Design the plate that closes a prosthetic hand at the knuckles, between a silicone palm cover and a plastic back shell that is open in front; it takes everyday knocks and sweat, but no finger load. From the wrist centre (X to the fingertips, Y to the little finger, Z out of the palm, mm), it rests on frame pillars at 77/-35.2/-5.4, 77/1/-7.7 and 71/36.8/-5.4 with M1.6 screws, holds the back shell's boss at 83.6/1.6/-9.2 with a 2.2 mm screw, and meets that shell along a seam at Z -12. Four fingers have their knuckle pins at X/Y/Z/turn 87.5/-28.2/-8/-4.2°, 89/-8.4/-9.5/0°, 85.7/11.5/-9.5/4.3° and 81.6/30.4/-9.5/7.2°: each is 15.6 wide at the pin and reaches 6 below it, folds by about 90° on two screws 5 behind and 3.5 above it, 13.4 across their heads, and has a 10.4 wide drive behind those, whose links rise to about 11.4 above the pin as they pass under the plate's rim.

The plate has to be thin, stiff against knocks and open in four places at four angles. An investment casting in A356 gives that shape in one piece, with only the screw holes drilled afterwards; nickel plating keeps sweat off the aluminium.

The floor is 1.4 mm thick and follows the pillars, then steps down to Z -7.8 in front, which puts its underside on the back shell's boss. Each finger gets three openings in a row: an arch 10.9 mm wide for the drive, a bay 14 mm wide for the screw heads, and a cradle 16.2 mm wide for the finger. That leaves 0.25 to 0.3 mm a side. The cradle's bottom lies 0.2 mm below the finger.

A 1.3 mm front wall, scalloped between the fingers, runs down past the seam and caps the open end of the back shell. The three frame screws are countersunk, so their heads lie flush in the floor beside the linkages.

The model, in CadQuery:

```python
"""Knuckle plate."""

import math
import cadquery as cq

PIVOT_HEAD = 3.8
PIVOT_HEAD_H = 1.3
PLAY, CAST_PLAY = 0.1, 0.2  # a side, between machined and between cast cheeks
COUNTERSINK = {1.6: 3.6, 2: 4.4}  # ISO 15065, in which an ISO 7046 head lies flush
PALM = [(-1, -23, 23, -23, 23, 2, 2, 0), (3, -24, 24, -23, 22.5, 2, 2, -1), (9, -30, 30, -23.5, 20, 2.2, 2.8, -5),
        (16, -35.5, 35, -23.5, 17, 2.5, 3.6, -8), (25, -38, 37.5, -23.5, 13.5, 3, 4, -10), (35, -39.5, 39, -23, 10.5, 3.6, 4, -10),
        (48, -40.5, 40.5, -22.7, 8, 4.5, 4, -10), (60, -41, 41, -22.3, 7, 5, 4, -10), (72, -41, 41.5, -22, 6.5, 5, 4.3, -10),
        (85, -39.1, 40.5, -21, 6, 5, 4.8, -10), (97, -36.5, 38.5, -19.5, 6, 5, 5, -10)]
VALLEYS, VALLEY_X, VALLEY_DEPTH, VALLEY_W = (-18.5, 1.5, 21), (74, 97), 2, 5  # between the knuckles of the back shell
PLATE_WALL = 1.4
SEAM_Z = -12
COVER_EDGE = [(66.5, -45), (66.5, -21), (65.5, -8), (63.5, 6), (61, 21), (56.5, 46)]
RIM = [(71.6, -46, -6), (71.2, -39, -3), (70.3, -32, -0.9), (71, -20, 0), (71.7, -9, 0), (69.5, 7, 0), (66.5, 19, 0), (64.3, 31, -0.6), (64.8, 39, -2.9), (65.3, 46, -6)]  # X, Y, fall
BROW = [(-4, 9), (1, 4.4), (5, 2.2), (11, 0.4), (16, -1.8), (20.5, -6.5)]  # ahead of the rim, and Z: the rim's bevel, which runs on as the top of both side walls
BAY_SIDES, BAY_CORNER = [(55, -40.8), (99, -35.8), (99, 38.7), (55, 40)], 4  # both side walls run in toward the outer fingers
FRONT = [(83.5, -45), (90, -38), (93, -27), (91.4, -19.5), (93.6, -14), (94.6, -8), (93.3, -2.7), (91.4, 2), (92.3, 7), (91.8, 13), (89, 18.3), (86.8, 22.8), (88, 29), (85, 39), (78.5, 46)]
FRONT_WALL, FRONT_R, FRONT_LIP, FRONT_LIP_Z, FRONT_SLOPE = 1.3, 0.8, 0.8, -10.4, 0.8  # the scalloped wall caps the back shell, and slopes from its lip up to the floor
ARCH_R, CRADLE_W, CRADLE_Z, CRADLE_R = 3, 16.2, -6.2, 4.5  # a finger's openings in the rim and in the front wall
FLOOR = [(-45, -4), (-28, -4), (-8, -6.3), (11, -6.3), (30, -4), (45, -4)]  # Y, Z
FLOOR_R, LOWER_FLOOR, STEP_LINE = 0.7, -7.8, [(82, -45), (81.5, -8), (80.5, 8), (80, 18.5), (76.6, 22.5), (76, 45)]
PLATE_SCREWS, WEB_SCREW = [(77, -35.2, -4), (77, 1, -6.3), (71, 36.8, -4)], (83.6, 1.6)
FINGERS = {"index": ((87.5, -28.2, -8), -4.2), "middle": ((89, -8.4, -9.5), 0),
           "ring": ((85.7, 11.5, -9.5), 4.3), "little": ((81.6, 30.4, -9.5), 7.2)}  # knuckle, fan
ROCKER = (-5, 3.5)  # the two screws on which a finger turns, from its pin
NUT_PIN = (-14.8, 9)
EYE_R = 1.9
EAR = 3.9
LINK_T = 1.2
LINK_Y = (EAR + CAST_PLAY, EAR + CAST_PLAY + LINK_T)
GRIP = LINK_Y[1] + PLAY
CHANNEL_W = 10.4


def sin(angle):
    return math.sin(math.radians(angle))


def cos(angle):
    return math.cos(math.radians(angle))


def curved(curve, corners, plane="XY", origin=(0, 0, 0)):
    """A smooth curve, closed by straight lines through the corners."""
    return cq.Workplane(plane, origin=origin).spline(curve).polyline(corners, includeCurrent=True).close()


def block(xs, ys, zs):
    return cq.Workplane("XY", origin=(xs[0], ys[0], zs[0])).box(xs[1] - xs[0], ys[1] - ys[0], zs[1] - zs[0], centered=False)


def bore(at, d, depth, sink=0):
    """A hole straight down, with its drill point and countersink."""
    mouth = [(sink / 2, 0.3), (sink / 2, 0), (d / 2, -(sink - d) / 2)] if sink else [(d / 2, 0.3)]
    profile = [(0, 0.3), *mouth, (d / 2, -depth), (0, -depth - 0.6 * d / 2)]
    return cq.Workplane("XZ").polyline(profile).close().revolve(360, (0, 0, 0), (0, 1, 0)).translate(at)


def section(row, count, lean):
    """Two half ovals that meet at the widest line. lean is the lower one's draft; the valleys raise it."""
    x, y0, y1, z0, z1, above, below, mid = row
    y, half, edges = (y0 + y1) / 2, (y1 - y0) / 2, []
    for high, power in ((z1 - mid, above), (z0 - mid, below)):
        inward = max(-high, 0) * sin(lean)
        turns = [k * 180 / 400 for k in range(401)]
        rise = [sin(t) ** (2 / power) if 0 < t < 180 else 0 for t in turns]
        fine = [(y + (half - inward * r) * math.copysign(abs(cos(t)) ** (2 / power), cos(t)), mid + high * r) for t, r in zip(turns, rise)]
        run = [0]
        for a, b in zip(fine, fine[1:]):
            run.append(run[-1] + math.dist(a, b))
        points = [cq.Vector(x, y1, mid)]
        for k in range(1, count):
            s = run[-1] * k / count
            i = max(j for j, length in enumerate(run) if length <= s)
            py, pz = [a + (b - a) * (s - run[i]) / (run[i + 1] - run[i]) for a, b in zip(fine[i], fine[i + 1])]
            points.append(cq.Vector(x, py, pz + (valleys(x, py) if high < 0 else 0)))
        points.append(cq.Vector(x, y0, mid))
        ways = [cq.Vector(0, -inward, way * high).normalized() * (run[-1] / count) for way in (1, -1)]
        edges.append(cq.Edge.makeSpline(points, tangents=ways, parameters=[float(k) for k in range(count + 1)], scale=False))
    return cq.Wire.assembleEdges(edges)


def even(rows, count):
    """Rows at even steps, on curves that pass through the given ones and never overshoot them."""
    steps = [math.hypot(b[0] - a[0], max(abs(v - u) for u, v in zip(a[1:5], b[1:5]))) for a, b in zip(rows, rows[1:])]
    rates = [[(v - u) / h for u, v in zip(a, b)] for a, b, h in zip(rows, rows[1:], steps)]
    slopes = [rates[0], *([2 * p * q / (p + q) if p * q > 0 else 0 for p, q in zip(a, b)] for a, b in zip(rates, rates[1:])), rates[-1]]
    out = []
    for i in range(count):
        s, k = i * sum(steps) / (count - 1), 0
        while k < len(steps) - 1 and s > steps[k]:
            s, k = s - steps[k], k + 1
        t, h = s / steps[k], steps[k]
        out.append([(1 + 2 * t) * (1 - t) ** 2 * a + t * (1 - t) ** 2 * h * p + t * t * (3 - 2 * t) * b + t * t * (t - 1) * h * q
                    for a, b, p, q in zip(rows[k], rows[k + 1], slopes[k], slopes[k + 1])])
    return out


def inset(rows, wall):
    """The rows of the room inside a wall, which runs a little past both ends."""
    out = []
    for k, row in enumerate(rows):
        a, b = rows[max(k - 1, 0)], rows[min(k + 1, len(rows) - 1)]
        sides = [row[i] + wall * math.hypot(1, (b[i] - a[i]) / (b[0] - a[0])) * (1 if i % 2 else -1) for i in range(1, 5)]
        out.append((row[0] + wall / 2 * ((k == len(rows) - 1) - (k == 0)), *sides, *row[5:]))
    return out


def valleys(x, y):
    grown = max(x - VALLEY_X[0], 0) / (VALLEY_X[1] - VALLEY_X[0])
    return VALLEY_DEPTH * grown**1.5 * sum(math.exp(-(((y - v) / VALLEY_W) ** 2)) for v in VALLEYS)


def palm_body(wall=0):
    """The palm's skin, or what lies so far under it."""
    sections = [section(row, count=22, lean=2) for row in even(inset(PALM, wall), 24)]
    return cq.Workplane(obj=cq.Solid.makeLoft(sections))


def ahead_of_front(shift=0, z=0):
    return curved([(x + shift, y) for x, y in FRONT], [(130, FRONT[-1][1]), (130, FRONT[0][1])], origin=(0, 0, z))


def beyond_cover(shift=0):
    return curved([(x + shift, y) for x, y in COVER_EDGE], [(110, 46), (110, -45)], origin=(0, 0, -30)).extrude(45)


def bay_walls(grown=0):
    """The bay's plan, drawn up: the rim's curve runs through a round corner into each side wall."""
    rim = cq.Edge.makeSpline([cq.Vector(x - grown, y, 0) for x, y, _ in RIM])
    start, end = rim.paramAt(0), rim.paramAt(1)
    sides = [cq.Vector(x, y + math.copysign(grown, y), 0) for x, y in BAY_SIDES]
    r = BAY_CORNER + grown
    corners = []
    for near, far, outside, within, turn in ((sides[0], sides[1], start, end, 1), (sides[3], sides[2], end, start, -1)):
        along = (far - near).normalized()
        inward = cq.Vector(-along.y, along.x, 0) * turn
        for _ in range(60):
            u = (outside + within) / 2
            on_rim, way = rim.positionAt(u, mode="parameter"), rim.tangentAt(u, mode="parameter")
            centre = on_rim + cq.Vector(way.y, -way.x, 0) * r
            if (centre - near).dot(inward) < r:
                outside = u
            else:
                within = u
        on_side = centre - inward * r
        middle = centre + (on_rim + on_side - centre * 2).normalized() * r
        corners.append((u, on_rim, middle, on_side))
    (u0, rim0, middle0, side0), (u1, rim1, middle1, side1) = corners
    plan = cq.Wire.assembleEdges([
        rim.trim(u0, u1),
        cq.Edge.makeThreePointArc(rim1, middle1, side1),
        cq.Edge.makeLine(side1, sides[2]),
        cq.Edge.makeLine(sides[2], sides[1]),
        cq.Edge.makeLine(sides[1], side0),
        cq.Edge.makeThreePointArc(side0, middle0, rim0),
    ])
    return cq.Workplane(obj=cq.Solid.extrudeLinear(plan, [], cq.Vector(0, 0, 40))).translate((0, 0, -20))


def knuckle_pocket(grown=0):
    """The open bay in which the finger linkages lie: two floors, and the slope down to the front lip."""
    walls = bay_walls(grown)
    lip = ahead_of_front(-FRONT_LIP - grown / 2, FRONT_LIP_Z - 1.2 * grown).val()
    slope = cq.Solid.extrudeLinear(lip, [], cq.Vector(-FRONT_SLOPE, 0, 1) * (LOWER_FLOOR - FRONT_LIP_Z + 0.5))
    lower = (
        cq.Workplane("XY", origin=(0, 0, LOWER_FLOOR - grown))
        .polyline([*((x - grown, y) for x, y in STEP_LINE), (105, 45), (105, -45)])
        .close()
        .extrude(20 - LOWER_FLOOR + grown)
    )
    return (
        cq.Workplane("YZ", origin=(55, 0, 0))
        .polyline([*((y, z - grown) for y, z in FLOOR), (45, 20), (-45, 20)])
        .close()
        .extrude(50)
        .intersect(walls)
        .faces()
        .filter(lambda face: face.normalAt().z < -0.9)
        .edges("not |X")
        .filter(lambda edge: edge.Center().x < BAY_SIDES[1][0] - 1)
        .fillet(FLOOR_R + grown)
        .union(lower)
        .union(cq.Workplane(obj=slope))
        .intersect(walls)
    )


STATION_X = ROCKER[0] - PIVOT_HEAD / 2 - 0.5


def finger_arch():
    """The channel in the floor for a finger's housing, which passes under the rim in an arch."""
    half, top = CHANNEL_W / 2 + 0.25, NUT_PIN[1] + EYE_R + 0.7
    return block((-24, ROCKER[0]), (-half, half), (-6, top)).edges("|X and >Z").fillet(ARCH_R)


def finger_station():
    """Room for a finger's base and the heads of its screws; it widens into the cradle of the first segment."""
    heads, half = GRIP + PIVOT_HEAD_H + 0.3, CRADLE_W / 2
    side = [(STATION_X, heads), (-1.6, heads), (1.2, half + 0.7), (10, half + 0.7)]
    cradle = block((-12, 12), (-half, half), (CRADLE_Z, 10)).edges("|X and <Z").fillet(CRADLE_R)
    return (
        cq.Workplane("XY", origin=(0, 0, -10))
        .polyline(side + [(x, -y) for x, y in side[::-1]])
        .close()
        .extrude(17.5)
        .edges("|Z")
        .filter(lambda edge: abs(edge.Center().x + 1.6) < 0.01)
        .fillet(2)
        .edges("|Z and <X")
        .fillet(1)
        .intersect(cradle)
    )


def over_brow():
    """What lies over the one face that bevels the rim and tops the side walls."""
    profile = curved(BROW, [(30, BROW[-1][1]), (30, 16), (BROW[0][0], 16)], "XZ").val()
    return cq.Workplane(obj=cq.Solid.makeLoft([profile.moved(cq.Location(p)) for p in RIM]))


under_seam = block((50, 110), (-44, 45), (-30, SEAM_Z + PLAY)).cut(ahead_of_front(-FRONT_WALL, -40).extrude(40))
inside = palm_body(PLATE_WALL).intersect(block((50, 96), (-50, 50), (SEAM_Z, 15))).cut(knuckle_pocket(PLATE_WALL))

plate = (
    palm_body()
    .intersect(beyond_cover(PLAY))
    .cut(ahead_of_front(z=-30).extrude(45))
    .faces(">X")
    .edges()
    .fillet(FRONT_R)
    .cut(under_seam)
    .cut(inside)
    .cut(knuckle_pocket())
    .cut(over_brow())
)

for knuckle, fan in FINGERS.values():
    for room in (finger_arch(), finger_station()):
        plate = plate.cut(room.rotate((0, 0, 0), (0, 0, 1), fan).translate(knuckle))

for screw in PLATE_SCREWS:
    plate = plate.cut(bore(screw, 1.8, PLATE_WALL + 0.2, sink=COUNTERSINK[1.6]))
plate = plate.cut(bore((*WEB_SCREW, LOWER_FLOOR), 2.4, PLATE_WALL + 0.2))

result = plate
```
